The small door over a printer's ink cartridges turns on two pins. This part joins the door to the upper pin. Datum: the pin's axis, with z = 0 on the face toward the fixed bracket; -x runs toward the door's free edge and +y toward the machine's rear.

- Pin: 3 mm, with a 6 mm head whose underside is at z 2.2. The bracket's face is at z -0.2.
- Door: two plastic bosses, 6 mm across, at x -27 and -15, z 10. Their ends lie at y -12.5 and take 2.9 mm tapping screws, driven from the rear.
- The door's skin leaves 3.5 mm free beyond the axis, toward +x.
- The door opens 100°. A hand that leans on its free edge with 10 N, 60 mm out, puts 10 N along the pin and 3 N across it. Pushed past 100°, the door's edge bears on the fixed bracket 4.9 mm from the axis; if one bracket takes it all, the same 10 N puts 10 × 60 / 4.9, about 120 N, across its pin.
- Indoor use; 3,000 a year.

The pin wants a plate across its axis, and the bosses want one along it, so the leaf is an angle with a single bend. I cut it from 2 mm galvanised steel: between bracket and pin head that leaves 0.2 mm of play on each side. Laser and press brake suit 3,000 a year.

The flange stands at y -12.5, flat on the bosses, and reaches z 15, 5 mm past the screws. Its two 3.4 mm holes let the door be shifted slightly before the screws are tightened. The bend has a 2 mm inside radius.

From the flange the plate runs back to the pin. It ends in a nose of 3.2 mm radius about the axis, which fits inside the 3.5 mm that the door's skin leaves, and turns with the door. The pin's hole is 3.2 mm, so the door swings freely without grease. At 10 N along the pin the steel is hardly loaded. The push past the stop loads it more: 120 N, some 16 mm off the middle of the 22 mm wide flange, twists it with 1,920 N mm, or 3 × 1,920 / (22 × 2²) = 65 MPa in shear. Mild steel yields at about 115 MPa in shear, so it holds; thickness serves strength as well as the fit and the hole's wear.

The part in FreeCAD (millimetres):

```python
"""Right leaf."""

import math
import FreeCAD as App
import Part
from FreeCAD import Vector

HINGE_T = 2
HINGE_BORE = 3.2
LEAF_SCREWS, LEAF_RISE, LEAF_Y = (-27, -15), 10, -12.5  # from the ink door's axis
KNUCKLE_R = 3.2


def sketch(corners):
    """A face in XY from corners (x, y) or (x, y, radius)."""
    rounds = []
    for a, b, c in zip([corners[-1], *corners[:-1]], corners, [*corners[1:], corners[0]]):
        tip = Vector(b[0], b[1], 0)
        into = (tip - Vector(a[0], a[1], 0)).normalize()
        out = (Vector(c[0], c[1], 0) - tip).normalize()
        r, half = b[2] if len(b) > 2 else 0, into.getAngle(out) / 2
        crown = tip + (out - into).normalize() * (r * (1 / math.cos(half) - 1)) if r else None
        rounds.append((tip - into * (r * math.tan(half)), crown, tip + out * (r * math.tan(half))))
    edges = []
    for (start, crown, end), following in zip(rounds, [*rounds[1:], rounds[0]]):
        if crown is not None:
            edges.append(Part.Arc(start, crown, end).toShape())
        edges.append(Part.LineSegment(end, following[0]).toShape())
    return Part.Face(Part.Wire(edges))


CLEARANCE = {2.2: 2.6, 2.5: 2.9, 2.9: 3.4, 3: 3.4, 4.8: 5.3}


def leaf_flange(leaf, screws, y):
    """The flange that a leaf is screwed to its door by, and its pin's hole."""
    x0, x1, t = screws[0] - 5, screws[1] + 5, HINGE_T
    # Inside radii are one thickness.
    profile = sketch([
        (y, LEAF_RISE + 5), (y, 0, 2 * t), (y + 2 * t + 1, 0),
        (y + 2 * t + 1, t), (y + t, t, t), (y + t, LEAF_RISE + 5),
    ])
    # profile x along Y, profile y along Z
    profile.Placement = App.Placement(Vector(x0, 0, 0), App.Rotation(Vector(1, 1, 1), 120))
    leaf = leaf.fuse(profile.extrude(Vector(x1 - x0, 0, 0))).removeSplitter()
    for x in screws:
        leaf = leaf.cut(Part.makeCylinder(CLEARANCE[2.9] / 2, t, Vector(x, y, LEAF_RISE), Vector(0, 1, 0)))
    return leaf.cut(Part.makeCylinder(HINGE_BORE / 2, t))


def hinge_leaf():
    """The ink door's half of a hinge, about its axis."""
    x0, x1, flat, r = LEAF_SCREWS[0] - 5, LEAF_SCREWS[1] + 5, LEAF_Y + 2 * HINGE_T, KNUCKLE_R
    plate = sketch([(x0, flat), (x1 + 2, flat), (x1 + 5, -r, 1), (r, -r, r), (r, r, r - 0.1), (x0, r, 2)])
    return leaf_flange(plate.extrude(Vector(0, 0, HINGE_T)), LEAF_SCREWS, LEAF_Y)


result = hinge_leaf()
Part.show(result)
```
